Wanted, 50,000 a year: the last wheel of a greased gear train, which turns a shaft both ways with up to 1.8 N m. Its driver is a 10-tooth steel pinion, module 0.8, pressure angle 20 degrees, shifted outward by 0.4 module, on an axis 14.4 mm away; the reduction is 2.6. The shaft offers a 7.4 mm seat with two flats 6.2 mm apart, under a 9 mm collar. Counting down from the collar's face, the pinion's teeth reach from 0.7 mm above it to 6 mm below, and a shim 12 mm across lies at 7.2 mm, on which the wheel runs. Free rock at the shaft should be small.

A reduction of 2.6 from 10 teeth gives 26. The pinion is shifted out by 0.4 module, so this wheel is shifted in by the same amount and the centres stay at 0.8 x 36/2 = 14.4 mm. Tooth backlash is 0.07 mm, or 0.4 degrees at the shaft.

At 1.8 N m the teeth carry 1.8/0.0104 = 173 N. They are 6 mm wide, the full depth that the pinion offers below the collar, with a 0.3 mm root radius.

Sintered steel suits the shape: teeth, hub and flatted bore all come from one pressing along the axis, and the gear is then hardened. The 11 mm hub reaches down 1.2 mm to the shim and blends into the wheel with a 0.6 mm radius. The bore is 7.5 mm with flats 6.3 mm apart. It slides on without a press fit that could crack it, and retaining compound fills the 0.1 mm of play.

The part in FreeCAD (millimetres):

```python
"""Output gear. z = 0 is the underside of its teeth; the shaft's collar meets it at z = 6, and its hub stands on the shim at z = -1.2."""

import FreeCAD as App
import Part
from FreeCAD import Vector
from math import acos, asin, cos, pi, radians, sin, sqrt, tan

FLOOR = 1.5
LEAD_IN = 0.3
INNER_HUB_H = 0.8
PRESSURE_ANGLE, SHIFT = 20, 0.4  # the pinions are shifted out; only the output gear is shifted in
OUTPUT_BACKLASH = 0.07
TOOTH_FILLET = 0.38  # the radius at each tooth's root, in modules (ISO 53)
OUTPUT_MODULE = 0.8
OUTPUT_TEETH = 26
OUTPUT_W = 6
POST_TOP = 5.8  # the lower end of the pinion's teeth, above the underside of the gearbox floor
OUTPUT_Z = POST_TOP
BUSH_FLANGE_T = 2
SHIM_T = 0.3
GEAR_HUB_D = 11
HUB_BLEND = 0.6
GEAR_BORE = 7.5
GEAR_FLATS = 6.3
LOWER_SHIM_Z = FLOOR + INNER_HUB_H + BUSH_FLANGE_T
GEAR_HUB_Z = LOWER_SHIM_Z + SHIM_T


def spline(points):
    curve = Part.BSplineCurve()
    curve.interpolate(points)
    return curve


def gear_outline(module, teeth, shift=0.0, backlash=0.0):
    """Involute teeth with round roots; one tooth points along +X."""
    alpha = radians(PRESSURE_ANGLE)
    pitch = module * teeth / 2
    base, tip, root = pitch * cos(alpha), pitch + module * (1 + shift), pitch - module * (1.25 - shift)
    fillet = TOOTH_FILLET * module
    lean = asin(fillet / (root + fillet))  # from the flank to the fillet's centre, seen from the gear's axis
    foot = sqrt((root + fillet) ** 2 - fillet ** 2)  # where the fillet meets the flank

    def flank(r, side, centre):
        roll = acos(min(base / r, 1))
        half = (pi / 2 + 2 * shift * tan(alpha) - backlash / module) / teeth + tan(alpha) - alpha - tan(roll) + roll
        return Vector(r * cos(centre + side * half), r * sin(centre + side * half), 0)

    def root_fillet(side, centre):
        start = flank(foot, side, centre)
        end = flank(root, side, centre + side * lean)
        middle = flank(root + fillet, side, centre + side * lean)
        towards_corner = (start - middle) + (end - middle)
        towards_corner.normalize()
        return Part.Arc(start, middle + towards_corner * fillet, end)

    radii = [base + (tip - base) * k / 6 for k in range(7)]
    outline = []
    for k in range(teeth):
        here, gap, ahead = (2 * pi * (k + part) / teeth for part in (0, 0.5, 1))
        outline += [
            Part.LineSegment(flank(foot, -1, here), flank(base, -1, here)),
            spline([flank(r, -1, here) for r in radii]),
            Part.Arc(flank(tip, -1, here), Vector(tip * cos(here), tip * sin(here), 0), flank(tip, 1, here)),
            spline([flank(r, 1, here) for r in reversed(radii)]),
            Part.LineSegment(flank(base, 1, here), flank(foot, 1, here)),
            root_fillet(1, here),
            Part.Arc(
                flank(root, 1, here + lean),
                Vector(root * cos(gap), root * sin(gap), 0),
                flank(root, -1, ahead - lean),
            ),
            root_fillet(-1, ahead),
        ]
    return Part.Face(Part.Wire([curve.toShape() for curve in outline]))


def output_gear_hub():
    hub, r = OUTPUT_Z - GEAR_HUB_Z, GEAR_HUB_D / 2
    corners = [(r + HUB_BLEND, 0), (0, 0), (0, -hub), (r, -hub), (r, -HUB_BLEND)]
    points = [Vector(x, 0, z) for x, z in corners]
    middle = Vector(r + HUB_BLEND * (1 - cos(pi / 4)), 0, -HUB_BLEND * (1 - sin(pi / 4)))
    edges = [Part.LineSegment(a, b).toShape() for a, b in zip(points, points[1:])]
    edges.append(Part.Arc(points[-1], middle, points[0]).toShape())
    return Part.Face(Part.Wire(edges)).revolve(Vector(0, 0, 0), Vector(0, 0, 1), 360)


def output_gear_bore(z, height):
    hole = Part.makeCylinder(GEAR_BORE / 2, height, Vector(0, 0, z))
    flats = Part.makeBox(GEAR_FLATS, 2 * GEAR_BORE, height, Vector(-GEAR_FLATS / 2, -GEAR_BORE, z))
    return hole.common(flats)


hub = OUTPUT_Z - GEAR_HUB_Z
gear = gear_outline(OUTPUT_MODULE, OUTPUT_TEETH, -SHIFT, OUTPUT_BACKLASH).extrude(Vector(0, 0, OUTPUT_W))
gear = gear.fuse(output_gear_hub()).removeSplitter()
gear = gear.cut(output_gear_bore(-hub, hub + OUTPUT_W))
lead_in = GEAR_BORE / 2 + LEAD_IN
gear = gear.cut(Part.makeCone(0, lead_in, lead_in, Vector(0, 0, OUTPUT_W - lead_in)))

result = gear
Part.show(result)
```
